- Front cover of a control box that sits low in the nose of an indoor cart. It keeps out dust and splashes and comes off for service.
- Datum: the middle of the box's mouth, seen from the front; x to the cart's left, y up.
- It closes on a steel frame 4 mm thick, 692 by 304 outside and 644 by 244 inside, which can be tapped.
- A foam gasket of the same outline lies between them. It is 3 mm thick when free and must be squeezed to 2 mm all round.
- A signal lamp with a 22 mm threaded stem stands on the cover at x -110, y 65. Its light shows through vents in the skirt ahead.
- The only load is the gasket's push. One a cart, 30 a year.

Sealing is a matter of even pressure, so the screws matter more than the sheet. Twelve M4 screws go round the edge: five along each long side, 157 to 158 mm apart, and one in the middle of each end. At that spacing a flat 2 mm sheet of DC01 bridges from screw to screw while it squeezes soft foam by 1 mm. It needs no folded edge.

The cover is 692 by 304 mm, the same as the frame, so the gasket is backed over its full width. The screws go through the frame, 21 mm outside its opening along the sides and 16 mm at the ends. The holes are 4.5 mm, loose enough for all twelve screws to find their threads.

One hole of 22.5 mm takes the lamp's stem. The sheet is laser-cut with all its holes and powder-coated. At 30 a year a pressed cover would have to pay for a tool, and this one needs none.

The part in build123d (millimetres):

```python
"""Box door."""

import math
from build123d import *

SIDES = (1, -1)  # the two sides of the cover's middle, along x or y
CLEAR = {3: 3.2, 4: 4.5, 5: 5.5, 6: 6.6, 8: 9, 10: 11, 12: 13.5, 16: 17.5, 20: 22}
BOX_T = 2
BOX_LIP = 22
SEAT_END = 16
COVER_SCREW_PITCH = 190
CONTROL_L = 660
CONTROL_W = 260
POWER_LAMP_AT = (-110, 65)


def holes(d, *points):
    with Locations(*points):
        Circle(d / 2, mode=Mode.SUBTRACT)


def spaced(start, end):
    count = math.ceil((end - start) / COVER_SCREW_PITCH)
    return [round(start + (end - start) * k / count) for k in range(count + 1)]


def side_screws(x0, x1, width):
    return [(x, s * (width / 2 + 13)) for x in spaced(x0 + 15, x1 - 15) for s in SIDES]


def cross_screws(x, width):
    return [(x, y) for y in spaced(-width / 2, width / 2)[1:-1]]


DOOR_SCREWS = side_screws(-CONTROL_L / 2, CONTROL_L / 2, CONTROL_W) + [p for k in SIDES for p in cross_screws(k * (CONTROL_L + SEAT_END) / 2, CONTROL_W)]


def cover(x0, x1, width, screws, *openings):
    with BuildPart() as sheet:
        with BuildSketch():
            with Locations(((x0 + x1) / 2, 0)):
                RectangleRounded(x1 - x0, width + 2 * BOX_LIP, 3)
            holes(CLEAR[4], *screws)
            for d, *at in openings:
                holes(d, tuple(at))
        extrude(amount=BOX_T)
    return sheet.part


result = cover(-CONTROL_L / 2 - SEAT_END, CONTROL_L / 2 + SEAT_END, CONTROL_W, DOOR_SCREWS, (22.5, *POWER_LAMP_AT))
```
